- Two of these hang a small spray pump on a drone's cross bar, 62 mm apart.
- Datum: the bar's axis; x toward the pump, z up.
- Bar: 25 mm tube, with no hole or mark for the clamp. Its ends are still free when the clamps go on.
- Pump foot: a flat upright plate, 3 mm thick, with its back at x = 17 mm. Each clamp meets two 4.5 mm holes, at z = 18 and 30 mm, for M4 x 10 screws.
- Pump: 0.34 kg, centred 51 mm from the bar. In a 2 g landing that is 7 N and 0.34 N m for the pair.
- It vibrates whenever the pump runs, and spray liquid drips on it.
- It must be possible to set the pump upright before tightening.
- 200 a year.

Because the pump has to be turned upright on a plain tube, the clamp holds by friction alone. One M4 screw pulling 1 kN grips the 25 mm bar with more than 3 N m, against 0.17 N m from the pump's weight in a hard landing. The rest is reserve for vibration.

The bar's ends are free at assembly, so the ring can be one piece that slides on, with no second half to lose. It has a 2.4 mm wall and a single 1.5 mm slit. An ear on the side away from the pump carries the screw, tapped in the far jaw.

On the pump's side an 8 mm pad rises past the ring to z = 35. It is thick enough to be tapped M4, so no nuts are needed behind it.

The whole outline lies in one plane. It is milled from 10 mm wide 6061, with 4.5 mm inside radii that an ordinary cutter leaves.

CAD program (CadQuery, mm):

```python
"""Pump clamp. The bar runs along y through its origin; the pad looks to +x."""

import cadquery as cq

CLEAR = {3: 3.4, 4: 4.5, 6: 6.6}  # clearance holes by thread
LEAD_IN = 0.5  # chamfer at the mouth of a socket
BLEND = 4.5  # inside corners that the cutter leaves
SOCKET_PLAY = 0.15
KEEL_W = 16
KEEL_DROP = 8
PINCH_DROP = 4
SLIT_W = 1.5
GEAR_D = 25
LEG_BARREL_D = 30
PUMP_CLAMP_W = 10
PAD_X = 17
PAD_T = 8
PAD_SCREWS = (18, 30)


def barrel(d, width):
    """A barrel with its keel toward -x."""
    reach = d / 2 + KEEL_DROP
    keel = cq.Workplane("XZ").center(-reach / 2, 0).rect(reach, KEEL_W).extrude(width / 2, both=True)
    return (
        cq.Workplane("XZ")
        .circle(d / 2)
        .extrude(width / 2, both=True)
        .union(keel)
        .edges("|Y")
        .edges(cq.selectors.BoxSelector((-d / 2, -1, -KEEL_W), (-1, 1, KEEL_W)))
        .fillet(BLEND)
    )


def socket_bore(d, width):
    """The seat of a tube, with its lead-in."""
    r = (d + SOCKET_PLAY) / 2
    lead_in = cq.Solid.makeCone(r + LEAD_IN, r, LEAD_IN, cq.Vector(0, -width / 2, 0), cq.Vector(0, 1, 0))
    return cq.Workplane("XZ").circle(r).extrude(width / 2, both=True).union(cq.Workplane(obj=lead_in))


def pinch_hole(at):
    """Across a keel: clear in the near jaw, tapped M4 in the far one."""
    near = cq.Workplane("XY", origin=at).circle(CLEAR[4] / 2).extrude(KEEL_W / 2)
    far = cq.Workplane("XY", origin=at).circle(4 / 2).extrude(-KEEL_W / 2)
    return near.union(far)


PUMP_PINCH = (-LEG_BARREL_D / 2 - PINCH_DROP, 0, 0)

pad = (
    cq.Workplane("XZ")
    .polyline([
        (PAD_X - PAD_T, -LEG_BARREL_D / 2 + 3),
        (PAD_X, -4),
        (PAD_X, PAD_SCREWS[1] + 5),
        (PAD_X - PAD_T, PAD_SCREWS[1] + 5),
    ])
    .close()
    .extrude(PUMP_CLAMP_W / 2, both=True)
    .edges("|Y").edges(">X").edges("<Z").fillet(3)
    .edges("|Y").edges(">Z").fillet(1)
)

slit = (
    cq.Workplane("XZ")
    .center(-GEAR_D / 2, 0)
    .rect(GEAR_D, SLIT_W)
    .extrude(PUMP_CLAMP_W / 2, both=True)
)

pad_holes = (
    cq.Workplane("YZ", origin=(PAD_X, 0, 0))
    .pushPoints([(0, z) for z in PAD_SCREWS])
    .circle(4 / 2)
    .extrude(-(PAD_T + 2))
)

result = (
    barrel(LEG_BARREL_D, PUMP_CLAMP_W)
    .union(pad)
    .edges("|Y")
    .edges(cq.selectors.NearestToPointSelector((PAD_X - PAD_T, 0, LEG_BARREL_D / 2 - 3)))
    .fillet(BLEND)
    .cut(slit)
    .cut(socket_bore(GEAR_D, PUMP_CLAMP_W))
    .cut(pad_holes)
    .cut(pinch_hole(PUMP_PINCH))
)
```
